Both hooks of a hoist need a safety latch that keeps a slack sling from slipping out. One pattern must fit both, two per hoist, so 6,000 a year.

Measure from the pivot, a 3 mm rivet through a lug on the hook. The lug is 3 mm thick with a 3.8 mm radius. Shut, the latch rests against the inside of the hook's tip, at a point 31 mm along and 5 mm to the side. The tip is about 8.5 mm thick there. A torsion spring sits on the pivot: a coil on each side of the lug, 7.6 mm in diameter and reaching 6.9 mm from the middle. Its two legs push the latch shut from within, up to 16 mm along.

The latch is pushed inward by the sling and carries no part of the load. It must stand knocks, mud and rain.

At 6,000 a year a progressive die pays: it pierces, notches, folds and cuts off a strip of 0.8 mm DC01 steel, which is then zinc plated.

The shape is a channel, 16 mm wide outside and 14.4 inside, so the spring's 13.8 mm fits between the sides. The channel's back lies 5 mm from the pivot on the tip's side. Its inner face is then 4.2 mm away, just clear of the 3.8 mm coils, and the legs press on it directly. The back is 31 mm long, and its end meets the hook's tip with nearly 4 mm to spare on each side.

Round the pivot the sides rise into ears with 3.1 mm holes for the rivet. Further out they drop to rims 4 mm high, which keep the thin strip from bending when a sling knocks it. The folds have an inside radius of one thickness, and the holes stay clear of them.

The part in CadQuery (millimetres):

```python
"""Latch."""

import cadquery as cq

LATCH_L, LATCH_W, LATCH_T, LATCH_BACK, LATCH_EAR, LATCH_RIM, LATCH_HOLE = 31, 16, 0.8, 5, 4.2, 4, 3.1


def channel(inset):
    return (
        cq.Workplane("XY", origin=(0, 0, inset - LATCH_BACK))
        .box(80, LATCH_W - 2 * inset, 10 + LATCH_BACK - inset, centered=(True, True, False))
        .edges("|X and <Z")
        .fillet(2 * LATCH_T - inset)
    )


LATCH_SIDE = [(0, -LATCH_BACK, 0), (LATCH_L, -LATCH_BACK, 0), (LATCH_L, LATCH_RIM - LATCH_BACK, 1), (7, LATCH_RIM - LATCH_BACK, 3),
              (3, LATCH_EAR, 3.5), (-LATCH_EAR, LATCH_EAR, 4), (-LATCH_EAR, 1 - LATCH_EAR, 3), (0, 1 - LATCH_EAR, 0)]

side = (
    cq.Workplane("XZ", origin=(0, LATCH_W, 0))
    .circle(LATCH_HOLE / 2)
    .polyline([c[:2] for c in LATCH_SIDE])
    .close()
    .extrude(2 * LATCH_W)
)
for x, z, radius in LATCH_SIDE:
    if radius:
        side = side.edges("|Y").edges(cq.selectors.NearestToPointSelector((x, 0, z))).fillet(radius)

latch = channel(0).cut(channel(LATCH_T)).intersect(side)

result = latch
```
